A spin rinse dryer's bowl and motor stand on a frame with two upright sides. This part ties the sides together at the rear, under the motor.

- The sides are 4.76 mm thick and 230.5 mm apart inside.
- Datum: the bowl's axis, and the rear face of the bowl's back. Each side has a slot square to the axis, from 87.9 to 104.1 mm below it and from 113.9 to 120.4 mm behind the face.
- The motor's housing, 108 mm across, lies on the axis above.
- A plate on the motor's tail starts 126 mm behind the face and reaches 110 mm below the axis. It moves with the motor and must not touch the frame.
- Each rear foot stands on a rubber mount 17 mm inside its frame side and pushes up with at most 283 N.
- The frame sits over a drip tray and is wiped daily.
- 150 a year are needed.

Each rear mount pushes up beside its frame side, not under it, and so tips the side outward with 283 N x 0.017 m = 4.8 N m. A plain strip between the sides takes that in bending.

- **On edge:** the strip is 26 mm high and 6.35 mm thick. Its section modulus is 6.35 x 26² / 6 = 715 mm³, or 709 mm³ with its long edges broken, so the stress is 6.8 MPa.
- **Clearances:** its top edge lies 83 mm below the axis, 29 mm clear of the motor's housing. Its rear face stays 5.7 mm ahead of the motor's tail plate.
- **Tenons:** 16 mm high, they pass through the slots and end flush outside. The shoulders above and below them set the sides 230.5 mm apart while the frame is welded.

It is laser cut from 304 plate, which resists splashes without paint. The outline has only straight edges and needs no further machining but deburring. Left sharp from the laser, its edges could cut the hand that wipes the frame: the four long ones, which stay bare between the sides, are broken by 0.5 mm before the strip is welded in. All others lie against the sides or in their slots.

The model, in CadQuery:

```python
"""Frame brace.

x runs across the frame, and y up from the bowl's axis, square to it.
z = 0 is the brace's own rear face, 120.3 mm behind the rear face of the
bowl's back; z runs forward, toward the bowl.
"""

import cadquery as cq

PLATE = 4.76  # 3/16 in plate
HEAVY = 6.35  # 1/4 in plate
FRAME_W = 240
FRAME_IN = FRAME_W - 2 * PLATE
BRACE_TENON = (-104, -88)
BRACE_VS = (-109, -83)
EDGE_BREAK = 0.5  # on the long edges, for the hand that wipes the frame


def block(x0, x1, y0, y1, z0, z1):
    return (
        cq.Workplane("XY")
        .box(x1 - x0, y1 - y0, z1 - z0, centered=False)
        .translate((x0, y0, z0))
    )


result = (
    block(-FRAME_IN / 2, FRAME_IN / 2, *BRACE_VS, 0, HEAVY)
    .edges("|X")
    .chamfer(EDGE_BREAK)
    .union(block(-FRAME_W / 2, FRAME_W / 2, *BRACE_TENON, 0, HEAVY))
)
```
